This is the load-bearing core of a centrifuge lid. It also shields the user from a burst rotor (one bucket: 970 J).

Datum: rotor axis; x right, y rearwards, z = 0 on its underside (mm).
- Plastic shell over it: inside 463 x 491 at the open edge, centred at y -15, 29.5 high, sides leaning in 1.5°. Air enters round the edge. Screws 4.2 at (±210, -210), (±215, 215).
- Hinges: M5 at x ±152 and ±168, y 216. Gas spring bracket, 315 N: M5 at x -178, y 148 and 164. Separate plates on top hold these threads.
- Lock blades, 4 x 28, hang through from above at (±188, -210). Each bends outwards into its foot at an inside radius of 4; the shell's front screws pass through the feet.
- Disc below: M4 at (±100, 0), (0, ±100); 37 air opening at the centre; hollow ring, radius 133 to 161, vents upwards between 23° and 77°.
- Air outlet 80 x 10 at (171, 192). A hood glued on top leads the ring's air to it.
- Finger rail below: screws 2.9 at x 0 and ±160, y -250; x ±220, y -178.
- 2,000 a year.

Hinges, gas spring and lock all load this part, so it is steel and the plastic shell covers it. I laser-cut it from 2.5 mm S355, bend it and powder coat it. The five holes for the finger rail start only 2.3 mm (front) and 3.3 mm (sides) from the bends, less than twice the sheet's thickness, and bending would pull them oval if they were cut with the rest. The laser therefore only marks their centres, on the underside, and they are drilled to 3.4 mm from there after bending, clear of the rim and before the powder coat. Whether it stops a 970 J bucket has to be shown in a burst test.

A flat sheet would flex between the hinges and the lock. All four edges therefore turn up into a 25 mm rim. One side rim alone has a second moment of area of 2.5 x 25³ / 12 = 3,300 mm⁴, against 600 mm⁴ for the whole 460 mm wide flat. The rim leaves 4.5 mm under the shell's ceiling, and the 460 x 488 mm outline leaves an air gap all round, 1.5 mm at the bottom and 0.8 mm at the rim's top.

The lock blades pass through slots from above, so their feet rest on the sheet and it takes their pull directly. Each blade pulls 6.3 mm inside its slot's outer edge, though, which tips the foot. The shell's screw, 15.7 mm outside that edge, holds the foot down with up to 6.3 / 15.7 = 0.4 of the pull. Its thread is in the plastic shell, which thus bears load too, so the burst test needs the shell screwed on.

Five 22 mm holes at radius 147 mm let the air up. They span 136 to 158 mm, inside the hollow ring's width. The centre hole is 40 mm, wider than the disc's 37 mm, so its cut edge stays out of the way.

CAD program (CadQuery, mm):

```python
"""Lid liner. The rotor's axis stands at x = 0, y = AXIS_Y; z = 0 is the underside."""

import cadquery as cq

WIDTH = 470
REAR = 250
SIDE = WIDTH / 2
AXIS_Y = 13
CLINCH = {4: (5.4, 7.9), 5: (6.4, 8.7)}  # hole and body of self-clinching nuts
LID_FRONT = -251
LID_REAR = 247
SHELL_T = 3.5
LINER_T = 2.5
EYE_D = 37
RAIL_X = 220
RAIL_FRONT = -237
RAIL_SCREWS = [(x, RAIL_FRONT) for x in (-160, 0, 160)] + [(s * RAIL_X, -165) for s in (-1, 1)]
AIR_SLOT, AIR_SLOT_AT = (80, 10), (171, 205)
AIR_D = 22
HINGE_X = 160
LEAF_HOLE_Y = -21
LID_LEAF_HOLES = (-8, 8)
STRIKER_X = 188
STRIKER_Y = -197
STRIKER_W = 28
STRIKER_T = 4
LINER_RIM = 25
SHELL_SCREWS = [(s * x, y) for s in (-1, 1) for x, y in ((210, STRIKER_Y), (215, 228))]
STRUT_X = -207
STRUT_EYE_T = 10
LUG_X = STRUT_X + STRUT_EYE_T / 2 + 0.2
LUG_Y = 169
LUG_SCREWS = [(24, -8), (24, 8)]


def flange(sheet, corner, inward, length, width, t):
    """A flange at an edge of the sheet, with a relief at each end; inward points back into the sheet."""
    plane = cq.Plane(corner, inward, cq.Vector(inward).cross(cq.Vector(0, 0, 1)))
    relief = cq.Workplane(plane).box(2 * (2.5 * t + 0.5), 2 * t, width + 4 * t)
    # bent square at an inside radius of t
    bend = (
        cq.Workplane(plane)
        .moveTo(0, length)
        .lineTo(0, 2 * t)
        .tangentArcPoint((2 * t, 0), relative=False)
        .lineTo(4 * t, 0)
        .lineTo(4 * t, t)
        .lineTo(2 * t, t)
        .tangentArcPoint((t, 2 * t), relative=False)
        .lineTo(t, length)
        .close()
        .extrude(width / 2, both=True)
    )
    return sheet.cut(relief).union(bend)


def shifted(points, by):
    return [(x + by[0], y + by[1]) for x, y in points]


front, rear = LID_FRONT + SHELL_T + 1.5, LID_REAR - SHELL_T - 1.5
half, middle = SIDE - SHELL_T - 1.5, (front + rear) / 2

liner = (
    cq.Workplane("XY")
    .box(2 * half, rear - front, LINER_T, centered=(True, True, False))
    .edges("|Z")
    .fillet(7)
    .translate((0, middle, 0))
)
for s, y in ((-1, front), (1, rear)):
    liner = flange(liner, (s * half, middle, 0), (-s, 0, 0), LINER_RIM, rear - front - 44, LINER_T)
    liner = flange(liner, (0, y, 0), (0, -s, 0), LINER_RIM, 2 * half - 44, LINER_T)

air_slot = (
    cq.Workplane("XY")
    .box(*AIR_SLOT, LINER_T, centered=(True, True, False))
    .edges("|Z")
    .fillet(1.5)
    .translate((*AIR_SLOT_AT, 0))
)
striker_slots = (
    cq.Workplane("XY")
    .pushPoints([(s * (STRIKER_X + STRIKER_T / 2), STRIKER_Y) for s in (-1, 1)])
    .rect(2 * STRIKER_T + 0.6, STRIKER_W + 0.6)
    .extrude(LINER_T)
)
screw_holes = (
    cq.Workplane("XY")
    .pushPoints(RAIL_SCREWS)  # near the bends: the laser only marks these, they are drilled after bending
    .circle(3.4 / 2)
    .extrude(LINER_T)
    .pushPoints(SHELL_SCREWS)
    .circle(4.8 / 2)
    .extrude(LINER_T)
    .pushPoints(
        [(s * HINGE_X + x, REAR + LEAF_HOLE_Y) for s in (-1, 1) for x in LID_LEAF_HOLES]
        + shifted(LUG_SCREWS, (LUG_X, LUG_Y))
    )
    .circle(6 / 2)
    .extrude(LINER_T)
)
disc_holes = (
    cq.Workplane("XY", origin=(0, AXIS_Y, 0))
    .circle((EYE_D + 3) / 2)
    .extrude(LINER_T)
    .polarArray(147, 28, 44, 5)
    .circle(AIR_D / 2)
    .extrude(LINER_T)
    .polarArray(100, 0, 360, 4)
    .circle(CLINCH[4][0] / 2)
    .extrude(LINER_T)
)

result = liner.cut(air_slot).cut(striker_slots).cut(screw_holes).cut(disc_holes)
```
